- Carries torque from a gerotor motor's rotor to the sleeve that turns a subsea arm's hand. The rotor's centre circles 2.5 mm off the sleeve's axis.
- Datum: the middle of the rotor's spline socket. The sleeve's socket has its middle 42 mm further on.
- Both sockets: involute, module 1.25, 16 teeth, 20° pressure angle, 18 mm bore between the teeth, engaged 8 mm either way from the middle.
- Between the sockets there is a clear hole 23 mm across.
- End stops: a flat face 8 mm behind the datum, and the sleeve's floor 52 mm ahead of it.
- Torque: 290 N·m at stall, either way; up to 32 rpm, endless.
- Runs in hydraulic oil.
- Ten a year.

A shaft 42 mm between sockets that are 2.5 mm out of line leans by asin(2.5/42) = 3.4°, and the lean goes round with the rotor. Straight teeth would bear on their ends. Each 12 mm head is therefore crowned, falling 0.36 mm at its ends, which is 6 mm × tan 3.4°.

The waist is 16.6 mm, just under the 16.9 mm tooth root, so the hob runs out into the 5 mm blends. At stall it sees 16 × 290,000 / (π × 16.6³) = 323 MPa in shear. That asks for hardened and tempered 42CrMo4. The blends see more and need a stall test.

The blank is turned from bar. Each head is then hobbed at both hands of the tilt, which makes the crown. Rounded 10 mm noses locate the shaft endwise: it is 59.5 mm long in a 60 mm space. It runs in oil, so the steel stays bare.

The part in CadQuery (millimetres):

```python
"""Coupling shaft. The motor's cardan: two crowned heads, whose teeth run out in the blends of its waist. It leans by 3.4 degrees and follows the rotor round its orbit."""

import cadquery as cq
from math import acos, asin, cos, degrees, pi, radians, sin, sqrt, tan


class GEROTOR:
    orbit = 2.5


class SPLINE:
    module, teeth, angle = 1.25, 16, 20


class CARDAN:
    rear, length = 107, 42  # level of the rear head, and from there to the front one
    head, waist, blend = 12, 16.6, 5
    nose, tip, end_play = 10, 7.7, 0.3


def polar(r, angle):
    return r * cos(radians(angle)), r * sin(radians(angle))


def spline_outline(crown=0.0):
    """Corners of the involute spline; crown thins and shortens the teeth."""
    pitch_r, pressure = SPLINE.module * SPLINE.teeth / 2, radians(SPLINE.angle)
    base_r = pitch_r * cos(pressure)
    flank = []
    for r in [pitch_r + rise * SPLINE.module for rise in (-1.25, -0.5, 0.25)] + [pitch_r + SPLINE.module - crown]:
        a = acos(min(base_r / r, 1))
        flank.append((r, degrees(pi / 2 / SPLINE.teeth + tan(pressure) - pressure - tan(a) + a - crown / pitch_r)))
    tooth = [(r, -a) for r, a in flank] + flank[::-1]
    return [polar(r, a + 360 * k / SPLINE.teeth) for k in range(SPLINE.teeth) for r, a in tooth]


CARDAN_TILT = degrees(asin(GEROTOR.orbit / CARDAN.length))
CARDAN_FRONT = CARDAN.rear + CARDAN.length * cos(radians(CARDAN_TILT))
SOCKET_FLOOR = CARDAN.rear + CARDAN.length + 10
CROWN = CARDAN.head / 2 * tan(radians(CARDAN_TILT))  # what the tilt asks at each end of a head
CARDAN_ENDS = -CARDAN.tip, CARDAN.length + SOCKET_FLOOR - CARDAN_FRONT - CARDAN.end_play
SPLINE_TIP, BLEND_CENTRE = SPLINE.module * (SPLINE.teeth + 2) / 2, CARDAN.waist / 2 + CARDAN.blend  # radii
WAIST_START = CARDAN.head / 2 + sqrt(CARDAN.blend ** 2 - (BLEND_CENTRE - SPLINE_TIP + CROWN) ** 2)  # from the middle of a head


def cardan_section():
    """The turned core; z = 0 in the middle of the rear head. Its ends are rounded to the tilt, and bear on the motor's valve plate and the socket's floor."""
    c = CARDAN
    end = lambda z, way: [(0, z), (1, z), (c.nose / 2, z - way * CROWN)]
    waist = [(c.nose / 2, 0), (c.waist / 2, 0), (c.waist / 2, c.length), (c.nose / 2, c.length)]
    return [*end(CARDAN_ENDS[0], -1), *waist, *end(CARDAN_ENDS[1], 1)[::-1]]


def toothed_head(middle, levels):
    """A crowned head, lofted through the spline's outlines at levels from its middle."""
    outlines = [
        cq.Wire.makePolygon(
            [cq.Vector(x, y, middle + z) for x, y in spline_outline(crown=CROWN * abs(z) / half)],
            close=True,
        )
        for z in levels
    ]
    return cq.Workplane(obj=cq.Solid.makeLoft(outlines, True))


c, half = CARDAN, CARDAN.head / 2
shaft = cq.Workplane("XZ").polyline(cardan_section()).close().revolve(360, (0, 0, 0), (0, 1, 0))
for middle, levels in ((0, (-half, 0, WAIST_START)), (c.length, (-WAIST_START, 0, half))):
    shaft = shaft.union(toothed_head(middle, levels))

waist_groove = (
    cq.Workplane("XZ")
    .pushPoints([(BLEND_CENTRE, c.length / 2)])
    .slot2D(c.length - 2 * WAIST_START + 2 * c.blend, 2 * c.blend, 90)
    .revolve(360, (0, 0, 0), (0, 1, 0))
)

result = shaft.cut(waist_groove)
```
